- Cushions a partial hand in a hard socket. The wearer takes it out for washing, without tools.
- Axes: x to the fingertips, y to the thumb, z out of the back of the hand. Limb scan and socket surface are supplied for each wearer.
- Socket: covers the back and sides, open toward the palm; its inside ends at x = 73.8.
- Three screw bosses stand 1.8 mm into the socket: 9.4 mm in diameter with a 10.4 mm rim, at x = 15.5, 33 and 33, and 131°, 53° and 34° round the limb from the thumb's side.
- A hard pivot boss on the little finger's side faces the skin at y = −27.4, over x = −9 to 12 and z = 20 to 42. Its root, over x = −1 to 10 and z = 42 to 50, stands 1 mm further in, at y = −26.4.
- Outside that boss, beyond y = −31.8, a wrist link swings in a recess of the hand shell that encloses the socket, over x = −16 to 12 and z = 16 to 50.
- As the hand bends back, a cuff comes over the wrist to x = 5, between y = −11 and 33.
- A palm strap pulls with up to 190 N.
- 120 a year, all different.

Each liner fits one limb, lies on skin all day and gets washed, so I press it in cold-curing silicone, in a mould printed from the same scan as the socket.

It is 5 mm thick, to spread the strap's pull over the back of the hand, and closes in front of the stump with a wall of the same thickness. At the wrist and round the thumb it runs on past the socket and rolls out over its edge, so that the socket's hard rim doesn't meet the skin.

The three bosses serve as buttons. Recesses with a lip snap over their rims and hold the liner without glue, and 3.1 mm of silicone stays between each boss and the skin.

A flap 3 mm thick, and 2 mm over the boss's root, covers the pivot boss on the little finger's side. At the back of the wrist the edge is cut away to x = 5.5, so the cuff doesn't pinch it when the hand bends back.

From y = 18 to 36 that cut would bare a socket whose hard edge reaches x = 3.7: it would stand up to 1.8 mm past the liner, and skin that folds as the hand bends back could meet it. The liner can't cover it there, since the cuff comes to x = 5. So I ask the socket's designer to set the edge back to x = 9, from y = 18 round to the thumb's side and down to z = 38, and 3.5 mm of liner runs past it. The liner is drawn for that: from y = 18 to 36 its rim fills the room behind the socket's edge, 7.5 mm thick, so it doesn't fit a socket without this change.

The hand shell's edge still reaches up to 3 mm past the liner there, 7.7 mm off the skin. At each fitting, with the hand bent back, I check that no fold reaches it.

The part in FreeCAD (millimetres):

```python
"""Hand liner. Its rim rolls out at the wrist and round the thumb and the little finger, and a flap pads the near pivot boss."""

import math
import FreeCAD as App
import Part
from FreeCAD import Vector


def polar(radius, angle, centre=(0, 0)):
    return centre[0] + radius * math.cos(math.radians(angle)), centre[1] + radius * math.sin(math.radians(angle))


WALL, INNER_WALL, LINER_T, NEST = 3.5, 2.2, 5, 0.5
INNER_OUT = WALL + NEST                                             # depths under the outer form
INNER_IN = INNER_OUT + INNER_WALL
LINER_IN = INNER_IN + LINER_T
INNER_SHORT = 4
LINER_LONG = 3.5
HAND_ROWS = ((-10, -38, 43, 34, 56, 2.8, 0.03), (20, -42, 45, 32, 56, 2.7, 0.03), (48, -42, 47, 26, 50.5, 2.6, 0.07), (74, -41, 55, 21, 44, 2.8, 0.13), (100, -39.5, 39, 18, 37, 3, 0.08), (124, -38.5, 37.5, 16, 31.5, 3.2, 0.07))
HAND_EDGE = ((11, 90), (11, 66), (6, 54), (0, 46), (-2, 33), (6, 26), (26, 25), (82, 9), (94, 10.5), (135, 6), (135, 90))
LITTLE_FINGER_CUT = ((24, 25), (42, 31.5), (58, 29), (70, 21.5), (83, 8))   # side view
LITTLE_FINGER_RIM = ((22, 26), (42, 23), (56, 21.5), (68, 20), (81, 11))    # the liner's edge there
THUMB_CUT = ((69, 62), (72, 47), (79, 37), (90, 34.5), (101, 39))           # top view
LINER_NOTCH = ((-20, -27), (-1, -21), (5.5, -11), (5.5, 33), (-1, 43), (-20, 50))   # top view: room for the cuff as the hand bends back
SOCKET_BACK, RIM_Y = 9, (18, 36)                                    # the socket's edge stands back to this x beside the notch, and the liner's rim fills the room behind it
SHELL_SCREW = 8
NUT_BOSS = 9.4
SEAT_Z = 0.3
NUT_Z = SEAT_Z - SHELL_SCREW
BOSS_RIM = NUT_BOSS + 1, NUT_Z - 0.3, NUT_Z + 0.5                         # the liners button over these rims, and come out for washing
HAND_SCREWS = ((15.5, 131), (33, 53), (33, 34))
HAND_COARSE = (-8, 96, 6.5, 2, 1, 28)
STUMP_END = 76
SHELL_PIVOT = (4.5, 35.5)
SHELL_RANGE = (-20, 35)
LINK_FACES = (-32.5, 51.5)
PIVOT_GAP = 0.7
NEAR_BOSS, WRIST_PAD_T = 4.4, 3                                     # the hand's pivot boss on the little finger's side, and the liner over it
ROOT_SWELL = 1
WRIST_PAD_BACK = LINK_FACES[0] + PIVOT_GAP + NEAR_BOSS + 0.1
WRIST_PAD = ((-10, 19.8), (12.8, 19.8), (12.8, 44), (-4, 44), (-10, 37))   # the liner's flap there, side view
WRIST_WAIST = ((13, 0), (24, 3.2), (38, 7.5))                       # the limb widens from the wrist to the ball of the hand: x, and how much
SHELL_LUG = (10, -120)
LUG_W = 5
LUG_RUN = 3
LUG_WALL = 2.6
LINK_END_R = 7.2


def steps(start, end, step):
    count = max(round(abs(end - start) / step), 1)
    return [start + (end - start) * k / count for k in range(count + 1)]


def curve(rows):
    """The sizes at any x, on smooth curves through rows (x, size, size, ...)."""
    rates = [[(v - u) / (b[0] - a[0]) for u, v in zip(a, b)] for a, b in zip(rows, rows[1:])]
    slopes = [rates[0], *([2 * p * q / (p + q) if p * q > 0 else 0 for p, q in zip(a, b)] for a, b in zip(rates, rates[1:])), rates[-1]]
    xs = [r[0] for r in rows]

    def at(x):
        k = min(max(sum(start <= x for start in xs) - 1, 0), len(rows) - 2)
        h = xs[k + 1] - xs[k]
        t = min(max((x - xs[k]) / h, 0), 1)
        a, b, c, d = (1 + 2 * t) * (1 - t) ** 2, t * (1 - t) ** 2 * h, t * t * (3 - 2 * t), t * t * (t - 1) * h
        return [a * u + b * p + c * v + d * q for u, v, p, q in zip(rows[k], rows[k + 1], slopes[k], slopes[k + 1])][1:]
    return at


def arch(rows):
    """The back of a limb: a full arch over straight sides."""
    sizes = curve(rows)

    def distance(x, y, z):
        y0, y1, mid, top, n, lean = sizes(x)
        a, b, s = (y1 - y0) / 2, top - mid, y - (y0 + y1) / 2
        u, v = abs(s) / a + 1e-9, max(z - mid - lean * s, 0) / b
        r = (u ** n + v ** n) ** (1 / n)
        return (r - 1) / math.hypot((u / r) ** (n - 1) / a, (v / r) ** (n - 1) / b)
    return distance


def reach_out(form, start, way, depth=0):
    """The point where a ray from inside lies depth under the form's surface."""
    (x, y, z), (a, b, c), low, high = start, way, 0, 100
    for _ in range(17):
        t = (low + high) / 2
        low, high = (t, high) if form(x + a * t, y + b * t, z + c * t) < -depth else (low, t)
    return Vector(x + a * low, y + b * low, z + c * low)


def normal(form, p, square=False):
    """The way out of a form at a point; square: at right angles to X."""
    slope = [form(*(p + d)) - form(*(p - d)) for d in (Vector(0.5, 0, 0), Vector(0, 0.5, 0), Vector(0, 0, 0.5))]
    return Vector(0 if square else slope[0], slope[1], slope[2]).normalize()


def spline(points, **options):
    line = Part.BSplineCurve()
    line.interpolate(Points=points, **options)
    return line


def skin(form, depth, layout, true=False):
    """The solid under a form, through arched sections; deeper skins run a little further at the ends and below. true: the depth is laid off along the normal."""
    first, last, step, y, z, rays = layout
    z, wires = z - depth / 4, []
    for x in steps(first - depth / 8, last + depth / 8, step):
        points = [reach_out(form, (x, y, z), (0, *polar(1, 180 * k / rays)), 0 if true else depth) for k in range(rays + 1)]
        if true:
            points = [p - normal(form, p, True) * depth for p in points]
        top = spline(points, Parameters=[float(k) for k in range(rays + 1)])
        wires.append(Part.Wire([top.toShape(), Part.makeLine(points[-1], points[0])]))
    return Part.makeLoft(wires, True, False, False, 8)


def spot(form, layout, x, angle, square=False):
    """A seat on the form at x and an angle round the limb, its z pointing out."""
    p = reach_out(form, (x, *layout[3:5]), (0, *polar(1, angle)))
    out = normal(form, p, square)
    along = (Vector(1, 0, 0) - out * out.x).normalize()
    return App.Placement(p, App.Rotation(along, out.cross(along), out, "ZXY"))


def rod(d, z0, z1, at=App.Placement()):
    return Part.makeCylinder(d / 2, z1 - z0, Vector(0, 0, z0)).transformed(at.toMatrix())


def block(xs, ys, zs, at=App.Placement()):
    return Part.makeBox(xs[1] - xs[0], ys[1] - ys[0], zs[1] - zs[0], Vector(xs[0], ys[0], zs[0])).transformed(at.toMatrix())


def tangent_arc(start, way, end):
    """An arc from start, where it runs along way, to end."""
    length = (end - start).Length
    t, d = Vector(way).normalize(), (end - start).normalize()
    return Part.Arc(start, start + (t + d) * (length / (2 + 2 * t.dot(d))), end).toShape()


def outline(points, radius):
    """A face in XY through points, its corners rounded as far as their sides allow."""
    corners, edges, ends = [Vector(*p) for p in points], [], []
    for a, p, b in zip(corners[-1:] + corners, corners, corners[1:] + corners[:1]):
        u, v = (a - p).normalize(), (b - p).normalize()
        back = min(radius / math.tan(u.getAngle(v) / 2), 0.47 * (a - p).Length, 0.47 * (b - p).Length)
        edges.append(tangent_arc(p + u * back, p - a, p + v * back))
        ends.append((p + u * back, p + v * back))
    lines = [Part.makeLine(a[1], b[0]) for a, b in zip(ends, ends[1:] + ends[:1])]
    return Part.Face(Part.Wire([e for pair in zip(edges, lines) for e in pair]))


def hull(circles):
    """A face in XY wrapped round circles (x, y, radius)."""
    outer = [max(circles, key=lambda c: c[0] * u + c[1] * v + c[2]) for u, v in (polar(1, -a) for a in range(360))]
    circles, touch = [c for c, before in zip(outer, outer[-1:] + outer) if c != before], []
    for (x0, y0, r0), (x1, y1, r1) in zip(circles, circles[1:] + circles[:1]):
        angle = math.degrees(math.atan2(y1 - y0, x1 - x0) + math.acos((r0 - r1) / math.hypot(x1 - x0, y1 - y0)))
        touch.append((Vector(*polar(r0, angle, (x0, y0))), Vector(*polar(r1, angle, (x1, y1)))))
    edges = []
    for (a, b), (c, _) in zip(touch, touch[1:] + touch[:1]):
        edges += [Part.makeLine(a, b), tangent_arc(b, b - a, c)]
    return Part.Face(Part.Wire(edges))


def side_prism(face, y0=-80, y1=80):
    """A side view (x, z) drawn out across the hand."""
    return face.rotated(Vector(0, 0, 0), Vector(1, 0, 0), 90).translated(Vector(0, y0, 0)).extrude(Vector(0, y1 - y0, 0))


def plan_prism(face, z0=-20, z1=110):
    return face.translated(Vector(0, 0, z0)).extrude(Vector(0, 0, z1 - z0))


HAND_ARCH = arch(HAND_ROWS)
HAND_SEATS = [spot(HAND_ARCH, HAND_COARSE, x, angle, k != 1) for k, (x, angle) in enumerate(HAND_SCREWS)]


def nut_rooms(seats):
    """Shallow recesses with a lip in a liner's back; its face toward the skin stays whole."""
    d, low, high = BOSS_RIM
    return [rod(NUT_BOSS + 0.1, NUT_Z, 0, s).fuse(rod(d + 0.1, low - 0.1, high + 0.05, s)) for s in seats]


def lug_path(pivot, lug, travel=(0, 0)):
    """Ends and middle of the arc that a stop lug sweeps; travel: its turn against the shell."""
    (radius, angle), half = lug, math.degrees(LUG_RUN / 2 / lug[0])
    return [polar(radius, angle + a, pivot) for a in (min(travel) - half, sum(travel) / 2, max(travel) + half)]


def opening(points, grow, closing):
    """A smooth cut-out through points, moved into the shell by grow."""
    line = spline([Vector(*p) for p in points])
    edge, length, moved = line.toShape(), line.length(), []
    up = Vector(0, 0, math.copysign(1, closing[0][1] - points[2][1]))
    for t in steps(0, 1, 0.125):
        u = line.parameterAtDistance(length * t, line.FirstParameter)
        moved.append(edge.valueAt(u) + edge.tangentAt(u).cross(up) * grow)
    sides = Part.makePolygon([moved[-1], *(Vector(*p) for p in closing), moved[0]])
    return Part.Face(Part.Wire([spline(moved).toShape(), *sides.Edges]))


def thumb_room(grow=0):
    return plan_prism(opening(THUMB_CUT, grow, ((112, 75), (60, 75))))


def hand_side(grow=0, lift=0):
    """What the hand's edges leave standing in side view; a layer may run further at the wrist, and end higher up."""
    return side_prism(outline([(x - grow * (x < 12), z + lift) for x, z in HAND_EDGE], 2.5))


def little_finger_room(points, grow=0):
    return side_prism(opening(points, grow, ((86, -5), (20, -5))), -70, -12)


def hand_zone(short=0):
    """The same with the little finger's cut-out, for a layer that ends so much sooner than the outer shell."""
    return hand_side(-short, 0.7 * short).cut(little_finger_room(LITTLE_FINGER_CUT, short / 2))


def link_room(side):
    """The recess in the hand shell's side that a wrist link swings in."""
    face = LINK_FACES[side > 0] - side * PIVOT_GAP
    arm = [(*polar(16, a, SHELL_PIVOT), 6.5) for a in (235, 150)]
    lug = [(*p, LUG_W / 2 + LUG_WALL + 0.2) for p in lug_path(SHELL_PIVOT, SHELL_LUG, SHELL_RANGE)]
    return side_prism(hull((*arm, (*SHELL_PIVOT, LINK_END_R + 0.4), *lug)), face, face + side * 20)


def stump_room(end):
    """The socket's hollow in side view, rounded at its front."""
    return side_prism(outline(((-30, -10), (end, -10), (end, 43), (end - 40, 70), (-30, 70)), 12))


def pivot_clearance(top):
    """Keeps socket and liner off the near pivot boss."""
    return block((-20, SHELL_PIVOT[0] + 7.6), (-60, WRIST_PAD_BACK), (0, top))


def wrist_waist():
    """What lies outside the limb's flank on the little finger's side."""
    y = WRIST_PAD_BACK + WRIST_PAD_T
    flank = [Vector(x, y - wider, 0) for x, wider in WRIST_WAIST]
    line = spline(flank, InitialTangent=Vector(1, 0, 0), FinalTangent=Vector(1, -0.2, 0))
    sides = Part.makePolygon([flank[-1], Vector(flank[-1].x, -60, 0), Vector(-30, -60, 0), Vector(-30, y, 0), flank[0]])
    return plan_prism(Part.Face(Part.Wire([line.toShape(), *sides.Edges])))


end = STUMP_END - INNER_WALL - 0.1
edges = hand_side(LINER_LONG, 0.4).cut(little_finger_room(LITTLE_FINGER_RIM)).cut(thumb_room(-LINER_LONG))

# room for the socket round the liner, and all that lies ahead of the stump; the rim round the thumb stays
socket = hand_zone(INNER_SHORT - 0.4).fuse(block((INNER_SHORT - 0.8, 20), (-60, 60), (44, 70)))
socket = socket.cut(block((0, SOCKET_BACK - 0.4), RIM_Y, (40, 72))).cut(skin(HAND_ARCH, INNER_IN + 0.05, HAND_COARSE))
ahead = block((-20, 100), (-60, 70), (-5, 65)).cut(stump_room(end))
part = skin(HAND_ARCH, WALL + 0.2, HAND_COARSE)
part = part.cut(socket.fuse(ahead).cut(thumb_room(INNER_SHORT - 0.4)))
part = part.cut(block((88.6, 100), (0, 80), (-5, 65))).cut(block((end, 100), (0, 80), (-5, 32)))

# the hollow for the hand
part = part.cut(skin(HAND_ARCH, LINER_IN, HAND_COARSE, True).common(stump_room(end - LINER_T).fuse(thumb_room(INNER_SHORT + 3))))

# the waist at the wrist, the outer edges and the flap
part = part.fuse(wrist_waist().common(skin(HAND_ARCH, INNER_IN + 1, HAND_COARSE))).common(edges)
part = part.fuse(side_prism(outline(WRIST_PAD, 3), WRIST_PAD_BACK, WRIST_PAD_BACK + WRIST_PAD_T)).removeSplitter()

for room in (
    *nut_rooms(HAND_SEATS),
    plan_prism(outline(LINER_NOTCH, 6), 39, 70),
    pivot_clearance(50.4).cut(block((-20, -2.2), (-60, 0), (44.5, 70))),
    link_room(-1),
    block((-6, -2), (-6, -2), (NUT_Z, 0), HAND_SEATS[0]),
    block((-2, 11), (-40, WRIST_PAD_BACK + ROOT_SWELL), (41.4, 60)),
):
    part = part.cut(room)

result = part.removeSplitter()
Part.show(result)
```
